A light strip runs up the side of a cleaning robot and shows people that it is moving. This trim frames the strip and fills the gap between nose cover and side panel.

Datum on the flat side sheet: u aft of the drive axle, z above the floor, mm.
- Outer corners: (−538, 398), (−318, 1,128), (20, 1,176), (118, 1,176).
- Inner edge: 3 clear of a panel with corners (−442, 318), (−270, 1,037), (30, 1,092), (118, 1,056).
- Light strip, 10 wide and 8 high: (−498, 432) to (−314, 1,085) to (2, 1,141), bend radius 140. A diffuser 34 wide is bonded over it, on the trim's face.
- Holding points: (−462, 440), (−398, 680), (−325, 940), (−150, 1,088), (−12, 1,110).
- At most 16 proud of the sheet.
- Comes off by hand; gets scraped.
- 200 a year.

This is a shallow tray with an awkward outline, which vacuum forming makes cheaply: 3 mm ABS over a simple mould, then routed. ABS also bonds well to whatever holds it at the five points.

It stands 13 mm off the sheet. Less the wall, that leaves 10 mm inside, so the 8 mm light strip fits with 2 mm to spare. The sides have 8° of draft and roll into the face on a 7 mm radius, which releases from the mould and doesn't catch on door frames. The rim stops 0.3 mm short of the sheet, so it can't rub through the paint.

A slot 16 mm wide follows the light strip and leaves 3 mm on each side of it. The diffuser is 34 mm wide, so it needs 9 mm of flat face along each edge of the slot for the bond. On the brief's line the inner edge has that, but the outer edge doesn't. Near z = 1,000 that line runs 17.8 mm from the trim's outer edge; draft and rounding take 7.9 mm of that and half the slot 8 mm, which leaves 1.9 mm to bond on. The diffuser would hang out over the rounding there, where a door frame can catch it and tear it off. So the slot's middle corner lies 10 mm further aft than the brief's, at (−304, 1,085). The slot's centre line then stays 26 mm from the edge, which leaves 10 mm to bond on, and passes the nearest holding point at 21 mm. The designers of the light strip and the diffuser are asked to move the same corner by the same 10 mm: a strip left on the brief's line would be half hidden beside the slot.

CAD program (CadQuery, mm):

```python
"""Left trim. x is the brief's u and y its height z; here z points out from the side sheet, whose outer face is z = 0."""

import math
import cadquery as cq

FLANK_END = 118
TOP_Z = 1176
WALL = 3
SEAM = 3
RIM_GAP = 0.3
TRIM_H = 13
TRAY_DRAFT = 8
TRIM_FRONT, TRIM_CORNERS = [(-538, 398), (-318, 1128), (20, TOP_Z), (FLANK_END, TOP_Z)], (25, 95, 300, 14)
PANEL_LINE, PANEL_CORNERS = [(-442, 318), (-270, 1037), (30, 1092), (FLANK_END, 1056), (FLANK_END, 318)], (35, 70, 80, 25, 25)
STRIP_LINE = [(-498, 432), (-304, 1085), (2, 1141)]  # of strip, slot and diffuser; the middle corner leaves the diffuser its 9 of flat face outside the slot
STRIP_BEND = 140
STRIP_SLOT = 16


def slope(degrees):
    return math.tan(math.radians(degrees))


def winding(points):
    return math.copysign(1, sum(a[0] * b[1] - a[1] * b[0] for a, b in zip(points, [*points[1:], points[0]])))


def outline(points, radii):
    """A polygon with its corners rounded, as a face."""
    corners = [cq.Vector(*p) for p in points]
    face = cq.Face.makeFromWires(cq.Wire.makePolygon(corners[::int(winding(points))], close=True))
    for corner, radius in zip(corners, radii):
        if radius:
            nearest = min(face.Vertices(), key=lambda v: (v.Center() - corner).Length)
            face = face.fillet2D(radius, [nearest])
    return face


def beside(points, by):
    """A line of corners moved to its left."""
    normals = [cq.Vector(p[1] - q[1], q[0] - p[0]).normalized() for p, q in zip(points, points[1:])]
    moved = [cq.Vector(*p) + (n + m) * (by / (1 + n.dot(m))) for p, n, m in zip(points, [normals[0], *normals], [*normals, normals[-1]])]
    return [(p.x, p.y) for p in moved]


def inset(points, by):
    """The corners of a polygon whose sides are moved inward."""
    return beside([points[-1], *points, points[0]], by * winding(points))[1:-1]


def tray(points, radii, wall, high):
    """A shallow drafted body on z = 0, wall under its skin. The radii of hollow corners are negative."""
    rings = []
    for z in (-5, high - wall):
        by = wall + z * slope(TRAY_DRAFT)
        ring = outline(inset(points, by), [abs(r - by) for r in radii]).outerWire()
        rings.append(ring.moved(cq.Location(cq.Vector(0, 0, z))))
    return cq.Workplane(obj=cq.Solid.makeLoft(rings, True))


def trim_body(wall):
    gap, low = inset(PANEL_LINE, -SEAM), TRIM_FRONT[0][1]
    start = gap[0][0] + (gap[1][0] - gap[0][0]) * (low - gap[0][1]) / (gap[1][1] - gap[0][1])
    end = gap[2][1] + (gap[3][1] - gap[2][1]) * (FLANK_END - gap[2][0]) / (gap[3][0] - gap[2][0])
    body = tray([(start, low), *TRIM_FRONT, (FLANK_END, end), gap[2], gap[1]], (14, *TRIM_CORNERS, 14, -PANEL_CORNERS[2] - SEAM, -PANEL_CORNERS[1] - SEAM), wall, TRIM_H)
    return body.faces(">Z").edges().fillet(7 - wall)


def strip_shape(width):
    line = cq.Wire.makePolygon([cq.Vector(*p) for p in STRIP_LINE]).fillet(STRIP_BEND)
    return cq.Workplane(obj=line.offset2D(width / 2)[0]).toPending()


def make_left_trim():
    return (
        trim_body(0)
        .copyWorkplane(cq.Workplane("XY", origin=(0, 0, RIM_GAP)))
        .split(keepTop=True)
        .cut(trim_body(WALL))
        .cut(strip_shape(STRIP_SLOT).extrude(20))  # lets the light through
    )


result = make_left_trim()
```
